One long side of a 3.5-inch drive carrier has to swing away so that the drive comes off its studs without tools. Measured in mm forward from the drive's connector end, outward from its midline and up from mid-height, the drive's holes lie at 28.5 and 130.1, 50.8, +6.7; the hinge is a 1.2 pin at −1.9, 52.6, gripped by a frame knuckle 8 high; and the frame's nose offers a groove at 150.45 to 152.65, ending 48.6 out, and a funnel for a catch, which narrows to 6.2 high at a land with its inner face at 151.6, ending 36 out beside a finger window. The rail runs in a bay guide 54.4 out, made for rails 20 high, carries two leaf springs, 3 wide, 0.18 thick and 21.2 long over the feet, that press on that guide, bears 14 N of plugging on one stud and up to 100 N from the handle through the groove, and is needed 200,000 times a year in a V-0 grade.

The rail is a straight PC-ABS V0 bar, 3.2 mm thick and 20 mm high, moulded across its thickness. Both studs point along the mould's opening, and only the pin hole needs slides.

The rail turns on both ends of the pin, above and below the knuckle, in 1.35 mm bores. That wide base limits the droop of the open end.

At the front, two hooks reach 2.2 mm into the groove. Each is 1.9 × 4.2 mm at its root, so 100 N gives 100 / 16 = 6 MPa in shear. Bending asks more: borne at the end of the hooks' flat flanks, 1.4 mm from the root, it gives 50 × 1.4 / (4.2 × 1.9² / 6) = 28 MPa, about half the yield stress of PC-ABS. Between them a catch 6 mm wide runs 15.2 mm to its barb, which grips the land by 1.3 mm. Even if it kept its 1.7 mm root thickness throughout, releasing it would strain it 1.4%; it tapers, so the strain is less. Its tip narrows to 3.4 mm to find its way in when the rail droops.

Each leaf spring gets ledges 18.6 mm apart and lips over its feet. Windows behind them let the mould form both.

CAD program (CadQuery, mm):

```python
"""Hinged rail.

x = 0 is the drive's connector end, y = 0 its midline and z = 0 its mid-height. Forward is -x, and outward is -y on this side.
"""

from math import cos, radians, sin
import cadquery as cq


def about(middle, size):
    return middle - size / 2, middle + size / 2


PLAY = 0.2  # a side, between mouldings that move
DRIVE_W, HEIGHT = 101.6, 26.1
HALF = HEIGHT / 2
PEG_X, PEG_Z = (-130.1, -28.5), HALF - 6.35  # z from the tray's middle plane
PEG_D = 2.5
PEG_TIP = DRIVE_W / 2 - 2.8
INNER, OUTER, RAIL_Z = 51, 54.2, 10
RAIL_T = OUTER - INNER
BOW_X, BOW_L, BOW_RISE, BOW_T, BOW_Y = (-116.7, -50.4), 14.6, 0.5, 1.3, 52.9
SLIT_Z, RELIEF_L = 7.9, 18.6
BAY_REAR = 0.3
HINGE = (BAY_REAR + RAIL_T / 2, -(INNER + OUTER) / 2)
HINGE_D = 1.2
RAIL_OPEN = 190
KNUCKLE_R, KNUCKLE_Z = RAIL_T / 2, 4
HINGE_BORE = HINGE_D + 0.15  # the rail turns on both ends of the pin, so that it hardly droops
NOSE_Z = 8
RAIL_FRONT, TONGUE_Z = -149.1, NOSE_Z - 0.4
NOTCH_X, FOOT_X, FOOT_Z = (-102.3, -96.8), (-146.3, -139.3), 12
SLOTS_X, SLOTS_Z = (-141.7, -136.7), (0.9, 3.7)
NICK_X, NICK_Z = -150.5, (2.7, 5.4)
HOOK_X = (-152.5, -150.6)
HOOK_Y = -48.8
HOOK_Z = 3.4
CATCH_X, CATCH_T, CATCH_W, CATCH_TIP_W = -151.3, 1.7, 6, 3.4
CATCH_Y = -36
CATCH_TIP = -27.5
CATCH_BARB = 1.6
CATCH_PAD = (CATCH_X - 2, -31)  # the ridge of its finger pad
CATCH_FACE = CATCH_Y + PLAY
LEAF_X, LEAF_W, LEAF_T = (-117.1, -16.2), 3, 0.18
PANEL, PANEL_Y, WELL_L, WELL_Y, BOSS_L = (20.4, 8), -53.9, 18.6, -52.4, 6.8
LEDGE_L, TUCK_L, TUCK_GAP, TILT = 1, 22.8, LEAF_T + 0.1, 0.3  # ledge and lip slope apart, so that the foot can tilt and slide
THICKNESS = (-OUTER, -INNER)


def block(x, y, z):
    """A box between the limits x, y and z."""
    return (
        cq.Workplane()
        .box(x[1] - x[0], y[1] - y[0], z[1] - z[0], centered=False)
        .translate((x[0], y[0], z[0]))
    )


def flank(y):
    """Workplane x, z; extrudes toward -y."""
    return cq.Workplane("XZ", origin=(0, y, 0))


def bows(body):
    """Thin arches over slits, on both edges of a rail, which take up the play in the bay's guide."""
    for x in BOW_X:
        (a, b), (c, d) = about(x, BOW_L), about(x, RELIEF_L)
        for up in (1, -1):
            arch = (
                flank(-BOW_Y)
                .moveTo(c, up * RAIL_Z)
                .threePointArc((x, up * (RAIL_Z + BOW_RISE)), (d, up * RAIL_Z))
                .close()
                .extrude(OUTER - BOW_Y)
            )
            slit = (
                flank(-INNER)
                .moveTo(a, up * (RAIL_Z - BOW_T + 0.2))
                .threePointArc((x, up * (RAIL_Z + BOW_RISE - BOW_T)), (b, up * (RAIL_Z - BOW_T + 0.2)))
                .lineTo(b, up * SLIT_Z)
                .lineTo(a, up * SLIT_Z)
                .close()
                .extrude(RAIL_T)
            )
            relief = (
                flank(-INNER)
                .polyline([(a, up * SLIT_Z), (b, up * SLIT_Z), (b, up * (RAIL_Z - 1)),
                           (d, up * RAIL_Z), (c, up * RAIL_Z), (a, up * (RAIL_Z - 1))])
                .close()
                .extrude(BOW_Y - INNER)
            )
            body = body.union(arch).cut(slit).cut(relief)
    return body


def peg(x, z, root, tip, d):
    """A peg along y with a rounded root and a tapered, rounded nose."""
    long = tip - root
    return (
        cq.Workplane(origin=(x, root, z))
        .polyline([(0, -0.2), (d / 2 + 0.4, -0.2), (d / 2 + 0.4, 0), (d / 2, 0),
                   (d / 2 - 0.05, long - 1.3), (d / 2 - 0.4, long), (0, long)])
        .close()
        .revolve(360, (0, 0, 0), (0, 1, 0))
        .edges("%CIRCLE")
        .filter(lambda e: abs(e.radius() - d / 2) < 0.01)
        .fillet(0.3)
        .faces(">Y")
        .edges()
        .fillet(0.4)
    )


hx = HINGE[0]
notch = hx + (KNUCKLE_R - RAIL_T / 2 * sin(radians(RAIL_OPEN))) / cos(radians(RAIL_OPEN))  # its edge meets the frame's knuckle when the rail is open

profile = (
    flank(-INNER)
    .polyline([(HOOK_X[0], -TONGUE_Z), (RAIL_FRONT, -TONGUE_Z), (RAIL_FRONT, -RAIL_Z), (FOOT_X[0], -RAIL_Z),
               (FOOT_X[0], -FOOT_Z), (FOOT_X[1] - 3, -FOOT_Z), (FOOT_X[1], -RAIL_Z),
               (hx + 2, -RAIL_Z), (hx + 2, RAIL_Z), (RAIL_FRONT, RAIL_Z), (RAIL_FRONT, TONGUE_Z), (HOOK_X[0], TONGUE_Z)])
    .close()
    .extrude(RAIL_T)
    .edges("|Y")
    .filter(lambda e: abs(e.Center().x - RAIL_FRONT) < 0.01 and abs(abs(e.Center().z) - RAIL_Z) < 0.01)
    .fillet(0.5)
)
rail = (
    block((HOOK_X[0], hx), THICKNESS, (-HALF, HALF))
    .union(cq.Workplane().pushPoints([HINGE]).circle(RAIL_T / 2).extrude(HALF, both=True))
    .intersect(profile)
    .cut(block((notch, hx + 2), THICKNESS, about(0, 2 * (KNUCKLE_Z + PLAY))))
    .cut(block((HOOK_X[0], CATCH_X), THICKNESS, (-HOOK_Z, HOOK_Z)))
    .cut(block(NOTCH_X, THICKNESS, (RAIL_Z - 0.6, HALF)).edges("|Y").fillet(0.4))
)
for up in (1, -1):
    rail = rail.cut(block(SLOTS_X, THICKNESS, sorted(up * z for z in SLOTS_Z)))
rail = rail.cut(cq.Workplane().pushPoints([HINGE]).circle(HINGE_BORE / 2).extrude(HALF, both=True))
rail = bows(rail)
for x in PEG_X:
    rail = rail.union(peg(x, PEG_Z, -INNER, -PEG_TIP, PEG_D))

rail = rail.cut(block((HOOK_X[0], NICK_X), (-OUTER, -OUTER + 0.6), NICK_Z))

# Seats of the leaf springs: two windows beside a boss. Its dome lets the leaf sink, and each foot lies on a ledge and under a lip
for x in LEAF_X:
    rail = rail.cut(block(about(x, PANEL[0]), (-OUTER, PANEL_Y), about(0, PANEL[1])))
    (w0, w1), (l0, l1), ledge = about(x, WELL_L), about(x, WELL_L - 2 * LEDGE_L), WELL_Y + TILT * LEDGE_L
    well = (
        cq.Workplane()
        .polyline([(w0, -OUTER), (w1, -OUTER), (w1, WELL_Y), (l1, ledge),
                   (l1, -INNER), (l0, -INNER), (l0, ledge), (w0, WELL_Y)])
        .close()
        .extrude(LEAF_W / 2 + PLAY, both=True)
    )
    for near, far in zip((w0, w1), about(x, TUCK_L)):
        tuck = (
            cq.Workplane()
            .polyline([(near, -INNER), (near, WELL_Y - TUCK_GAP),
                       (far, WELL_Y - TUCK_GAP - TILT * abs(far - near)), (far, -INNER)])
            .close()
            .extrude(LEAF_W / 2 + PLAY, both=True)
        )
        well = well.union(tuck)
    a, b = about(x, BOSS_L)
    boss = (
        cq.Workplane()
        .moveTo(a, WELL_Y)
        .threePointArc((x, PANEL_Y + 0.1), (b, WELL_Y))
        .lineTo(b, -INNER)
        .lineTo(a, -INNER)
        .close()
        .extrude(LEAF_W / 2 + PLAY, both=True)
    )
    rail = rail.cut(well.cut(boss))

# Hooks, which tie the rail to the frame's nose
x0, x1 = HOOK_X
for up in (1, -1):
    hook = (
        cq.Workplane(origin=(0, 0, up * HOOK_Z))
        .polyline([(x0, -INNER), (x1, -INNER), (x1, HOOK_Y - 0.8), (x1 - 0.5, HOOK_Y), (x0 + 0.3, HOOK_Y), (x0, HOOK_Y - 0.8)])
        .close()
        .extrude(up * (TONGUE_Z - HOOK_Z))
    )
    rail = rail.union(hook)

# Catch: its square barb holds the rail shut until a fingertip presses the pad, and pushes the rail ajar by its ridge
catch = (
    cq.Workplane()
    .polyline([(CATCH_X, -INNER), (CATCH_X + CATCH_T, -INNER), (CATCH_X + 1, CATCH_FACE), (CATCH_X + 0.9, CATCH_TIP), (CATCH_X + 0.1, CATCH_TIP),
               CATCH_PAD, (CATCH_X - CATCH_BARB, CATCH_FACE), (CATCH_X - 0.15, CATCH_FACE)])
    .close()
    .extrude(CATCH_W / 2, both=True)
)
taper = (  # its tip tapers, to find the funnel
    cq.Workplane("YZ", origin=(CATCH_X, 0, 0))
    .polyline([(-INNER, -CATCH_W / 2), (CATCH_TIP - 2.5, -CATCH_W / 2 + 0.2), (CATCH_TIP, -CATCH_TIP_W / 2),
               (CATCH_TIP, CATCH_TIP_W / 2), (CATCH_TIP - 2.5, CATCH_W / 2 - 0.2), (-INNER, CATCH_W / 2)])
    .close()
    .extrude(3, both=True)
)
rail = rail.union(catch.intersect(taper))

result = rail
```
